When a combat robot rams something, its battery must not slide forward into the bulkhead. The battery weighs 6.1 kg, is 190 wide and 76 high, has an ABS case, and stands 16.5 mm behind the bulkhead. Measured from the centre of its front face, the bulkhead has M5 threads 28 mm to each side at the same height. An 11 mm cable crosses the gap, its top 31 mm below that centre. The terminals' caps begin 67 mm to each side near the top, and a charging socket sits from 28 mm above. A stop from 4.9 m/s within 50 mm presses the battery forward with about 1.5 kN. The battery is lifted out upwards between bouts. Two a year.

A block that fills the gap is the simplest stop: the load goes straight through it in compression and the screws only hold it up. I cut it by laser from 15.88 mm 6061 plate, which leaves 0.6 mm to the battery, so that the battery still lifts out freely.

- It is 80 x 40 mm and sits on the battery's centre, so a ram does not tip the battery. Its edges stay 11 mm above the cable and 8 mm below the socket.
- A window of 32 x 16 mm saves weight. About 2,500 mm² still bears on the case, at 0.6 MPa.
- The two M5 screws are countersunk from the battery's side, so no head can dig into the plastic.
- The corners have a 4 mm radius and the piece is tumbled, as the case rubs past it at every change.

CAD program (build123d, mm):

```python
"""Battery stop. x runs from the robot's middle and y up from the ground, so the centre of the battery's front face is at x 154.5, y 65.46; z runs from the bulkhead toward the battery."""

import math
from collections import namedtuple
from build123d import *

THREAD = {3: 0.5, 4: 0.7, 5: 0.8, 6: 1.0, 8: 1.0, 10: 1.0, 16: 1.5, 20: 1.0}  # pitches; M8 and larger are fine
CLEAR = {3: 3.4, 4: 4.5, 5: 5.5, 6: 6.6}
SINK = 2.24  # ISO 10642 head, in diameters
BORE_LEAD = 0.3
CLEARANCE = 12.7
BASE_T = 4.76
FLOOR = CLEARANCE + BASE_T
BATTERY = (190, 169, 76)
BATTERY_X = 154.5
PAD_T = 10
STOP, STOP_T, STOP_SCREWS = (80, 40), 15.88, (-28, 28)  # on the bulkhead, before the battery's centre of mass


def polar(radius, degrees, centre=(0, 0)):
    return centre[0] + radius * math.cos(math.radians(degrees)), centre[1] + radius * math.sin(math.radians(degrees))


def outline(*corners):
    """A face inside a taut band laid anticlockwise round circles (x, y, r); a negative r is hollow, none is a sharp corner."""
    corners = [(*c, 0)[:3] for c in corners]
    runs = []
    for a, b in zip(corners, corners[1:] + corners[:1]):
        out = math.degrees(math.atan2(b[1] - a[1], b[0] - a[0]) - math.asin((b[2] - a[2]) / math.dist(a[:2], b[:2]))) - 90
        runs.append((polar(a[2], out, a), polar(b[2], out, b), out))
    edges = []
    for before, c, after in zip(runs[-1:] + runs, corners, runs):
        if c[2]:
            turn = (after[2] - before[2]) % 360 - 360 * (c[2] < 0)
            edges.append(Edge.make_three_point_arc(before[1], polar(c[2], before[2] + turn / 2, c), after[0]))
        edges.append(Edge.make_line(*after[:2]))
    return Face(Wire(edges))


def oblong(x0, x1, y0, y1, r=0):
    return outline((x0 + r, y0 + r, r), (x1 - r, y0 + r, r), (x1 - r, y1 - r, r), (x0 + r, y1 - r, r))


def centred(x, y, w, h, r=0):
    return oblong(x - w / 2, x + w / 2, y - h / 2, y + h / 2, r)


def rise(face, z0, z1, mode=Mode.ADD, plane=Plane.XY):
    """Extrudes a sketch from z0 to z1 along the plane's normal."""
    extrude(plane.offset(z0) * face, z1 - z0, dir=plane.z_dir, mode=mode)


Bore = namedtuple("Bore", "kind at along d depth")
DOWN = (0, 0, -1)


def core_of(bore):
    """Diameter and full depth of the drilled hole under a blind thread or seat."""
    if bore.kind == "seat":
        return round(bore.d - 0.2, 1), bore.depth + 0.5
    return round(bore.d - THREAD[bore.d], 1), bore.depth + 2.5 * THREAD[bore.d]


def drill(bores):
    cutters = []
    for b in bores:
        line = [(b.d / 2, 0), (b.d / 2, b.depth), (0, b.depth)]
        if b.kind == "sunk":
            line = [(SINK * b.d / 2, 0), (CLEAR[b.d] / 2, (SINK * b.d - CLEAR[b.d]) / 2), (CLEAR[b.d] / 2, b.depth), (0, b.depth)]
        if b.kind in ("blind", "seat"):
            d, depth = core_of(b)
            line[2:] = [(d / 2, b.depth), (d / 2, depth), (0, depth + 0.3 * d)]
        if b.kind in ("ream", "seat", "lead"):
            line[:1] = [(b.d / 2 + BORE_LEAD, 0), (b.d / 2, BORE_LEAD)]
        section = Face(Wire.make_polygon([(0, 0, 0), *((r, 0, z) for r, z in line)]))
        cutters.append(Plane(b.at, z_dir=b.along) * Solid.revolve(section, 360, Axis.Z))
    if cutters:
        add(cutters, mode=Mode.SUBTRACT)


Plate = namedtuple("Plate", "face t bores windows", defaults=[(), ()])


def through(kind, d, t, spots):
    return [Bore(kind, (x, y, t), DOWN, d, t) for x, y in spots]


STOP_Z = FLOOR + PAD_T + BATTERY[2] / 2
STOP_SPOTS = [(BATTERY_X + dx, STOP_Z) for dx in STOP_SCREWS]
BATTERY_STOP = Plate(centred(BATTERY_X, STOP_Z, *STOP, 4), STOP_T, through("sunk", 5, STOP_T, STOP_SPOTS), [centred(BATTERY_X, STOP_Z, 32, 16, 7)])
flat = BATTERY_STOP

with BuildPart() as piece:
    rise(flat.face, 0, flat.t)
    for window in flat.windows:
        rise(window, 0, flat.t, Mode.SUBTRACT)
    drill(flat.bores)

result = piece.part
```
